One side of a robot's forearm needs a cover over a belt drive and the end of a motor. Datum is the wrist pivot on the flat side face; x runs back, z up.

The face is round about the pivot, 45 in radius, and widens to ±48 at x = 165, where a collar stands up 9. Lugs for fixing are at (50, ±38) and (156, ±40).

Belt and pulleys stand 7 above the face, from x = −13 to 92 and z = −17 to 13. The motor's round end is 38 across, at (130, 11), and stands 22 above it. Its 3 mm lead plugs in from below, 12 above the face, and bends down to z = −18.

Users tie tool cables to a steel channel on the outside, 22 wide, from x = −16 to 98 at z = 20. It has a 2.9 mm tapping screw at x = −8 and another at x = 90. Expect hand pulls on those cables.

IP40, indoors, 800 a year.

Two heights are needed. Covering everything at the motor's height would make the forearm bulky along its full length and lift the cable channel, so I use a low cover with a hump at the rear. ABS moulding makes both in one shot.

The low part is 10.5 high with a 2.2 roof, 1.3 mm clear of the pulleys. Its edge is crowned. The hump covers x = 102 to 163 and is 27 high, which leaves 2.8 over the motor. It starts behind the channel's end, and a 1.2 mm blend rounds the corner at its foot.

Five M3 screws go to lugs, with their heads sunk in wells; one well runs down through the hump. The channel's pull would tear screws out of a 2.2 mm roof, so two posts hang under it with 2.2 mm pilot holes, 8.5 deep, for the tapping screws. They stand clear of the belt.

With the brief's four lugs alone, nothing would hold the cover ahead of x = 50. Its section there has about 1100 mm⁴, so a 100 N pull outward at x = −8 would lift it by 100 × 58³ / (3 × 2300 × 1100) = 2.6 mm and bring the rim to about 40 MPa, where ABS yields. Even if the channel took half of that, the edge would gape by more than the 1 mm that IP40 allows.

So the fifth screw holds the nose at (−27, 27). It sits on the channel's side, which puts the pull inside the triangle of the front three screws, and the cover doesn't tip. The lift falls to 100 × 19² × 58² / (3 × 2300 × 1100 × 77) = 0.2 mm, and the rim's stress to about 10 MPa. I ask the forearm's designer for a lug under this screw, level with the face, 5.5 in radius and tapped M3, 7 deep.

The part in CadQuery (millimetres):

```python
"""Hump cover. The origin is the wrist pivot on the side face; x runs back, y is the brief's z, and z points out of the face."""

import math
import cadquery as cq

CLEAR = {2: 2.4, 2.5: 2.9, 3: 3.4, 4: 4.5, 5: 5.5, 6: 6.6, 8: 9}
CAP_HEAD = {2: (3.8, 1.5), 2.5: (4.5, 2), 3: (5.5, 2.5), 4: (7, 3), 5: (8.5, 4), 6: (10, 5), 8: (13, 6)}  # head, key
DRAFT = math.tan(math.radians(1.5))
COVER_WALL = 2.5
HUMP_FILLET = 1.2


def polar(r, angle, centre=(0, 0)):
    return centre[0] + r * math.cos(math.radians(angle)), centre[1] + r * math.sin(math.radians(angle))


CHEEK_R = 45
FORK_H = 96
FORK_W = 82
FORK_COLLAR = 165
CHEEK_TOP, HUMP_TOP, HUMP_X, HUMP_Z = 51.5, 68, (102, 163), (-24, 46)
CHEEK_CROWN = [(0, 0), (0.28, 0.5), (0.54, 2.2), (0.75, 4.8), (0.9, 8), (1, 11.5)]  # share of the height, and how far the edge runs in
CHEEK_SCREWS = [(50, 38), (50, -38), (156, 40), (156, -40)]
NOSE_SCREW = (-27, 27)  # it holds the front down against pulls on the cable channel
RAIL_Z = 20
RAIL_SCREWS = [(-8, RAIL_Z), (90, RAIL_Z)]


def rounded(x0, x1, y0, y1, r):
    """A rectangle with rounded corners."""
    wire = cq.Workplane("XY").polyline([(x0, y0), (x1, y0), (x1, y1), (x0, y1)]).close().val()
    face = cq.Face.makeFromWires(wire)
    return face.fillet2D(r, face.Vertices()).outerWire()


def lofted(sections, ruled=True):
    """A solid through (height, outline) pairs."""
    wires = [wire.moved(cq.Location(cq.Vector(0, 0, z))) for z, wire in sections]
    return cq.Workplane(obj=cq.Solid.makeLoft(wires, ruled))


def cone(centre, r0, z0, r1, z1):
    return cq.Workplane(obj=cq.Solid.makeCone(r0, r1, z1 - z0, cq.Vector(*centre, z0), cq.Vector(0, 0, 1)))


def turned(points):
    """A profile of (r, z) points, revolved about z."""
    return cq.Workplane("XZ").polyline(points).close().revolve(360, (0, 0), (0, 1))


def cover_bosses(screws, thread, floor, height):
    """Posts in a cover, and the wells and holes in them that sink its screws."""
    well = CAP_HEAD[thread][0] / 2 + 0.5
    posts = [cone(at, well + 1.6, 0, well + 1.6 + height * DRAFT, height) for at in screws]
    profile = [
        (0, 0),
        (CLEAR[thread] / 2, 0),
        (CLEAR[thread] / 2 + 0.1, floor),
        (well, floor),
        (well + height * DRAFT, height + 5),
        (0, height + 5),
    ]
    wells = [turned(profile).translate((*at, 0)) for at in screws]
    return posts, wells


COVER_FLOOR = 2.5


def cup(sections, edge):
    """A drafted cup through (height, outline) pairs, with a round edge at its top."""
    return lofted(sections).faces(">Z").edges().fillet(edge)


def fork_outline(less, rear, corner):
    """The forearm from the side: round about the wrist pivot, and a little higher at the rear."""
    r, high = CHEEK_R - less, FORK_H / 2 - less
    slope = math.degrees(math.atan2(FORK_H / 2 - CHEEK_R, FORK_COLLAR))
    wire = (
        cq.Workplane("XY")
        .moveTo(*polar(r, 90 + slope))
        .threePointArc((-r, 0), polar(r, 270 - slope))
        .lineTo(rear - less, -high)
        .lineTo(rear - less, high)
        .close()
        .val()
    )
    face = cq.Face.makeFromWires(wire)
    corners = [v for v in face.Vertices() if v.Center().x > FORK_COLLAR / 2]
    return face.fillet2D(corner, corners).outerWire()


def cheek_body(less):
    """The low cover on z = 0, and the hump over the motor's end."""
    height = CHEEK_TOP - FORK_W / 2
    rows = [(rise * (height - less), inset + less * (1 - 0.7 * rise ** 2)) for rise, inset in CHEEK_CROWN]
    body = lofted([(z, fork_outline(inset, FORK_COLLAR - 0.5 + 0.75 * (inset - less), 8 - less)) for z, inset in rows], False)
    body = body.union(cup([(z, hump_outline(k, less)) for z, k in ((0, 0), (HUMP_TOP - FORK_W / 2 - less, 1))], 6 - less))
    if not less:
        body = body.union(hump_foot())
    return body


def hump_outline(share, less, less_at_edge=0):
    """At a share of the hump's height; two of its sides lie at the cover's edge."""
    return rounded(
        HUMP_X[0] + less + 2 * share,
        HUMP_X[1] - less - less_at_edge - 2 * share,
        HUMP_Z[0] + less + 3 * share,
        HUMP_Z[1] - less - less_at_edge - 8 * share,
        13 - less,
    )


def hump_foot():
    """The blend between the hump and the cover's flat crown; it runs out toward the cover's edge."""
    crown, top, r = CHEEK_TOP - FORK_W / 2, HUMP_TOP - FORK_W / 2, HUMP_FILLET
    arc = [polar(r + 0.05, angle, (r, crown + r)) for angle in range(180, 271, 30)]
    return lofted([(z, hump_outline(z / top, -out, 3 * r)) for out, z in arc], False)


posts, wells = cover_bosses(CHEEK_SCREWS + [NOSE_SCREW], 3, COVER_FLOOR, HUMP_TOP - FORK_W / 2)
posts += [cone(at, 3.2, 0.5, 3.4, 12) for at in RAIL_SCREWS]
wells += [cone(at, 1.1, 2, 1.2, 20) for at in RAIL_SCREWS]

room = cheek_body(COVER_WALL - 0.3)
for post in posts:
    room = room.cut(post)

result = cheek_body(0).cut(room)
for well in wells:
    result = result.cut(well)
```
